- Cross bar of a lifting deck that carries a refuse box. A deck has a front and a rear one, made alike; 400 a year.
- Datum: the bar's middle, y = 0. It fits between two 40 mm square side rails whose inner faces lie at y = ±330, flush with them above and below.
- On top, at y = ±300: centring cones 50 mm across and 22 high, each with an M8 thread from below.
- Underneath, at y = ±225: nylon feet with M5 studs, on which the lowered deck stands.
- Underneath, from y = ±240 to ±325: self-adhesive ribbon switches, 25 mm wide and 4 thick, which stop the sinking deck when it meets a hand.
- The front bar rests on two 10 mm plates at y = ±121, the rear one on forks at y = ±160.
- Leads in a 16 mm snap bush cross the front bar at y = −60, mid-height.
- Load: 0.9 kN down at each end, 2.25 kN in jolts. Outdoors.

The front bar decides: its ends stand 204 mm beyond the supporting plates. In a jolt that makes 2.25 × 204 = 459 N m. Tube of 40 × 40 × 3, the height of the rails, has a modulus of 4,800 mm³ with its rounded corners, so the stress is 96 MPa against 235 for S235.

It is sawn to 660 mm, drilled, welded between the rails and powder coated.

The cones must come off when worn. Each is held by an M8 screw inside the tube, through a 9 mm hole in the top wall. A 15 mm hole straight below lets the 13 mm head and its key in. A ribbon switch is stuck over that hole, so each change of a cone costs a ribbon: peel it off, stick a new one on, and press it with a stick, not a hand, to see that the sinking deck stops before the deck goes back to work. The feet get 7 mm holes for M5 rivet nuts, since a 3 mm wall holds too little thread.

The leads pass through 16 mm holes in both side walls. At mid-height bending is nil, and they cost 2% of stiffness. The rear bar has them too, so that one piece serves both places.

The part in CadQuery (millimetres):

```python
"""Cone bar, along Z from its right end: the brief's y is z - 330, and +Y is up."""

import cadquery as cq

SQUARE = (40, 40, 3)
CLEAR = {3: 3.4, 4: 4.5, 5: 5.5, 6: 6.6, 8: 9, 10: 11, 12: 13.5}
RIVET_NUT = {5: (7, 10), 6: (9, 12)}  # hole and length as set, for threads in walls of 3 and under
NUT_HOLE = {d: size[0] for d, size in RIVET_NUT.items()}
DECK_RAIL_Y = 350
CONE_Y = 300
DECK_CABLE_Y = -60
DECK_REST_Y = 225
SIDES = (-1, 1)  # right, left

w, h, wall = SQUARE
half = DECK_RAIL_Y - w / 2


def tube_section(section):
    w, h, wall = section
    outer = cq.Sketch().rect(w, h).vertices().fillet(1.5 * wall).reset()
    inner = cq.Sketch().rect(w - 2 * wall, h - 2 * wall).vertices().fillet(0.5 * wall).reset()
    return outer.face(inner, mode="s")


def wall_holes(d, y, face_y, depth):
    """A pair of holes, at y on both sides of the middle, from the face at face_y along -Y."""
    return (
        cq.Workplane("XZ", origin=(0, face_y, half))
        .pushPoints([(0, side * y) for side in SIDES])
        .circle(d / 2)
        .extrude(depth)
    )


result = (
    cq.Workplane("XY")
    .placeSketch(tube_section(SQUARE))
    .extrude(2 * half)
    # top
    .cut(wall_holes(CLEAR[8], CONE_Y, h / 2, wall + 0.5))
    # bottom
    .cut(wall_holes(15, CONE_Y, -h / 2, -(wall + 0.5)))
    .cut(wall_holes(NUT_HOLE[5], DECK_REST_Y, -h / 2, -(wall + 0.5)))
    # across both sides
    .cut(cq.Workplane("YZ", origin=(0, 0, half + DECK_CABLE_Y)).circle(16 / 2).extrude(w, both=True))
)
```
